We need the wheel that draws in and compresses the air in a diesel's turbocharger: 0.15 kg/s at 1.5 bar of boost, at 170,000 rpm, anticlockwise seen from the inlet.

- Datum: the end face of a 9.3 mm sleeve on the shaft, against which the wheel is clamped; distances run towards the inlet.
- Shaft: 5.015 mm. A flanged M5 nut, 11.8 mm across, seats at 27 mm.
- Fixed wall behind: at 2.47 mm, from radius 21 to 26.
- Diffuser: opens outside radius 26, from 3.97 to 7.47 mm.
- Housing in front: wall at 7.47 mm, an 8 mm round, then a 37.8 mm bore.
- The drive torque is 1 N m.
- There is no furnace for heat treating light alloys.
- Yearly need: 20,000.

Low mass matters most at this speed, so the wheel is aluminium A356, used as cast. It falls short: I estimate 200 MPa at the bore at 170,000 rpm, more than this metal bears untreated. A heat-treated casting of the same shape would have to be bought.

At 50 mm across, the tip runs at 445 m/s, and 445² = 198 kJ/kg stands against the 88 kJ/kg that ideal compression to 2.5 bar needs. The 37 mm inlet takes the air at about 130 m/s.

Six full blades alternate with six splitters, which leave the inlet open. The blades lean back at the rim, so no rigid tool can leave them; plaster is poured round a rubber pattern that bends as it is drawn out. They are about 1.2 mm thick at the rim, with 0.6 mm root fillets.

The back is a cone, 3 mm high, which adds metal round the bore. The 5.00 mm bore is a light press fit that only centres; the nut's clamp carries the torque.

CAD program (FreeCAD, mm):

```python
"""Compressor wheel. z runs towards the inlet from the back of the rim; the sleeve's end face, the datum, is at z = -3."""

import math

import FreeCAD as App
import Part
from FreeCAD import Vector

JOINT_Z = 37
DIFFUSER_Z = 47
THRUST_Z = 30
DIFFUSER_GAP = 3.5
BLADE_ROOT_R = 0.6
TIP_GAP = 0.4
AXIAL_PLAY = 0.06
QUILL_D = 5
THRUST_T = 4
SLEEVE_L = 9
WHEEL_R, INDUCER_R, WHEEL_BLADES, WHEEL_L, WHEEL_NOSE_R, WHEEL_DISC, SHROUD_R = 25, 18.5, 6, 24, 6, 1, 8
WHEEL_BACK = [(5, -3), (17, 0, 10), (WHEEL_R, 0)]  # the cone relieves the bore at speed
WHEEL_CAMBER = (-1, 15, 20, 0.6)
SPLITTER = 0.55
WHEEL_BLADE = [(3, 2.1, 0), (11, 1.4, 0), (18, 1.15, 1.8), (27, 1.2, 7.5)]
ROOF_Z = DIFFUSER_Z + DIFFUSER_GAP - JOINT_Z
SLEEVE_Z = THRUST_Z + THRUST_T + AXIAL_PLAY / 2
WHEEL_Z = SLEEVE_Z + SLEEVE_L - WHEEL_BACK[0][1]
WHEEL_WALL_Z = JOINT_Z + ROOF_Z - TIP_GAP - WHEEL_Z


def outline(corners):
    points = [Vector(c[0], 0, c[1]) for c in corners]
    arcs = []
    for k, corner in enumerate(corners):
        point = points[k]
        if len(corner) > 2:
            radius = corner[2]
            back = (points[k - 1] - point).normalize()
            ahead = (points[(k + 1) % len(points)] - point).normalize()
            half = back.getAngle(ahead) / 2
            start = point + back * (radius / math.tan(half))
            end = point + ahead * (radius / math.tan(half))
            middle = point + (back + ahead).normalize() * (radius / math.sin(half) - radius)
            arcs.append((start, middle, end))
        else:
            arcs.append((point,))
    edges = []
    for k, arc in enumerate(arcs):
        edges.append(Part.LineSegment(arcs[k - 1][-1], arc[0]).toShape())
        if len(arc) > 1:
            edges.append(Part.Arc(*arc).toShape())
    return Part.Face(Part.Wire(edges))


def turned(corners):
    """An outline of (radius, z) revolved about z."""
    return outline(corners).revolve(Vector(0, 0, 0), Vector(0, 0, 1), 360)


def spline(points):
    curve = Part.BSplineCurve()
    curve.interpolate(points)
    return curve.toShape()


def blade(sections, camber, share=1):
    foot, bend, edge, wrap = camber
    wires = []
    for x, thickness, backsweep in sections:
        curve = Part.BezierCurve()
        curve.setPoles([Vector(x, -backsweep, foot), Vector(x, 0, bend), Vector(x, wrap * x, edge)])
        line = curve.toShape()
        steps = [curve.parameterAtDistance(curve.length() * share * k / 6, 0) for k in range(7)]
        left, right = (
            [line.valueAt(t) + Vector(side, 0, 0).cross(line.tangentAt(t)) * (thickness / 2) for t in steps]
            for side in (1, -1)
        )
        tip = line.valueAt(steps[-1]) + line.tangentAt(steps[-1]) * (thickness / 2)
        wires.append(
            Part.Wire(
                [
                    spline(left),
                    Part.Arc(left[-1], tip, right[-1]).toShape(),
                    spline(right[::-1]),
                    Part.LineSegment(right[0], left[0]).toShape(),
                ]
            )
        )
    return Part.makeLoft(wires, True, False, False, 8)


def touches(edge, shells):
    """Whether the middle of an edge lies on every one of the shells."""
    middle = Part.Vertex(edge.valueAt(edge.getParameterByLength(edge.Length / 2)))
    return all(middle.distToShape(shell)[0] < 0.01 for shell in shells)


def merged(shape):
    """The shape with its split faces joined, those of the tori too."""
    unify = Part.ShapeUpgrade.UnifySameDomain(shape, True, True, True)
    unify.build()
    return unify.shape()


wall_z, bore_r = WHEEL_WALL_Z, QUILL_D / 2

wheel = turned([(0, -5), (30, -5), (30, WHEEL_DISC), (WHEEL_NOSE_R, WHEEL_DISC, 17), (WHEEL_NOSE_R, WHEEL_L), (0, WHEEL_L)])
for share, start in ((1, 20), (SPLITTER, 20 + 180 / WHEEL_BLADES)):
    vane = blade(WHEEL_BLADE, WHEEL_CAMBER, share)
    vanes = [
        vane.rotated(Vector(0, 0, 0), Vector(0, 0, 1), start + 360 / WHEEL_BLADES * k) for k in range(WHEEL_BLADES)
    ]
    # the blade roots are the edges where the blades meet the hub
    shells = [Part.makeCompound(body.Shells) for body in (wheel, Part.makeCompound(vanes))]
    wheel = merged(wheel.fuse(vanes))
    wheel = wheel.makeFillet(BLADE_ROOT_R, [e for e in wheel.Edges if touches(e, shells)])

wheel = merged(wheel.common(turned([(bore_r, WHEEL_BACK[0][1]), *WHEEL_BACK, (WHEEL_R, 30), (bore_r, 30)])))
wheel = merged(wheel.cut(turned([(30, wall_z), (INDUCER_R, wall_z, SHROUD_R + TIP_GAP), (INDUCER_R, 30), (30, 30)])))

result = wheel
Part.show(result)
```
